- Lifts one corner of a six-rotor drone. It turns anticlockwise, seen from above.
- Lift: 2.0 N in hover at about 3,900 rpm, for no more than about 0.033 N m, and 6.5 N in bursts.
- Neighbouring rotors turn 300 mm away, and the discs should stay at least 40 apart.
- The hub sits on a 5.0 stud. From below it rests on a serrated ring, 9.0 across, whose face is the datum, z = 0. The ring is 3 tall, and the hub should drop over its upper part with play all round; the stud centres the hub.
- From above, a cap 10.5 across presses at z = 4 with about 500 N.
- The motor's cover, 22 across, turns below z = -6.5.
- Outdoor use with frequent knocks. 6,000 a year.

Two blades reach to 127 mm, a 254 mm disc that leaves 46 to its neighbour. The twist gives about 4.7 inches of pitch: at radius 65 the blade is 25.7 wide in plan and rises 7.6, so it advances 2π x 65 x 7.6 / 25.7 = 121 mm a turn. The chord is widest near mid-span and narrows to the tip, and the sections are cambered by about 4%.

I mould it in nylon with 30% glass, gated at the hub. The blade's edges are 0.8 thick, as thin as the melt fills, which costs some efficiency against a sharp edge. Bending at full lift needs a spin test.

The hub is 13 across and 6 tall, drafted both ways from its middle. A recess 9.4 wide and 2 deep drops over the serrated ring, with 0.2 mm all round, and leaves the 4 mm that the clamp needs. The bore is 5.1 and centres the hub on the stud, with 0.05 mm all round.

The model, in build123d:

```python
"""Propeller CCW. Here z = 0 is the middle of the hub, 1 above the face of the serrated ring.

HUB_Z and CONE_Z are heights above the motor's foot; the drive cone is the serrated ring.
"""

from build123d import *

LEAD_IN = 0.3
HUB_D, HUB_H, HUB_Z, HUB_BORE = 13, 6, 25.5, 5.1
CONE_Z = (21.5, 24.5)
CONE_RECESS_D = 9.4
CAMBER = 0.04  # of the chord
EDGE_LAND = 0.8  # the blade's edges are as thin as the melt fills
BLADE = [  # radius, trailing edge y and z, leading edge y and z, thickness
    (0, -4.6, 0, 4.6, 0, 3.2),
    (8, -4.0, -0.5, 6.6, 1.5, 3.0),
    (16, -3.7, -1.4, 8.8, 3.6, 2.6),
    (25, -4.8, -2.3, 10.8, 5.2, 2.4),
    (35, -6.2, -2.8, 13.1, 6.2, 2.3),
    (45, -7.3, -2.8, 15.2, 6.5, 2.2),
    (55, -8.0, -2.5, 16.7, 6.1, 2.1),
    (65, -8.3, -2.2, 17.4, 5.4, 2.0),
    (75, -8.2, -1.8, 17.3, 4.5, 1.9),
    (85, -7.7, -1.4, 16.4, 3.7, 1.8),
    (95, -6.9, -1.1, 14.7, 2.9, 1.7),
    (104, -5.9, -0.8, 12.4, 2.1, 1.6),
    (112, -4.8, -0.5, 9.6, 1.3, 1.5),
    (120, -3.4, -0.3, 5.7, 0.6, 1.3),
    (127, -2.0, -0.1, 1.4, 0.2, 1.1),
]


def half_section(*corners):
    """The (radius, z) outline of a round piece, ready to revolve."""
    with BuildSketch(Plane.XZ, mode=Mode.PRIVATE) as section:
        Polygon(*corners, align=None)
    return section.sketch


def blade_sections(hand):
    """From tip to tip: the control points of each section's upper and lower curve, both running toward +y."""
    sections = []
    for way, rows in ((-1, BLADE[:0:-1]), (1, BLADE)):
        for x, tail_y, tail_z, nose_y, nose_z, thick in rows:
            arch = 2 * CAMBER * (nose_y - tail_y) * min(x / 35, 1)
            curves = []
            for up in (1, -1):
                if x:  # share of the chord from the nose, height over the chord
                    shape = [(0, up * EDGE_LAND / 2), (0.02, up * 0.6 * thick), (0.45, arch + up * 0.6 * thick), (1, up * EDGE_LAND / 2)]
                else:
                    shape = [(0, up * EDGE_LAND / 2), (0.25, up * 0.6 * thick), (0.75, up * 0.6 * thick), (1, up * EDGE_LAND / 2)]
                points = [(way * x, way * hand * (nose_y + u * (tail_y - nose_y)), nose_z + u * (tail_z - nose_z) + h) for u, h in shape]
                curves.append(points[:: -way * hand])
            sections.append(curves)
    return sections


def propeller_hub():
    """Drafted both ways from its middle."""
    r, half = HUB_D / 2, HUB_H / 2
    return half_section((0, -half), (r - 0.1, -half), (r, 0), (r - 0.1, half), (0, half))


def propeller_seat():
    """The recess for the drive cone"""
    r, half, seat = CONE_RECESS_D / 2, HUB_H / 2, CONE_Z[1] - HUB_Z
    return half_section((0, -half), (r + LEAD_IN, -half), (r, LEAD_IN - half), (r, seat), (0, seat))


hand = 1

with BuildPart() as prop:
    faces = []
    for upper, lower in blade_sections(hand):
        with BuildLine(mode=Mode.PRIVATE) as section:
            Bezier(*upper)
            Line(upper[-1], lower[-1])
            Bezier(*lower[::-1])
            Line(lower[0], upper[0])
        faces.append(Face(section.wire()))
    loft(faces)
    revolve(propeller_hub(), Axis.Z)
    revolve(propeller_seat(), Axis.Z, mode=Mode.SUBTRACT)
    Cylinder(HUB_BORE / 2, HUB_H, mode=Mode.SUBTRACT)

result = prop.part
```
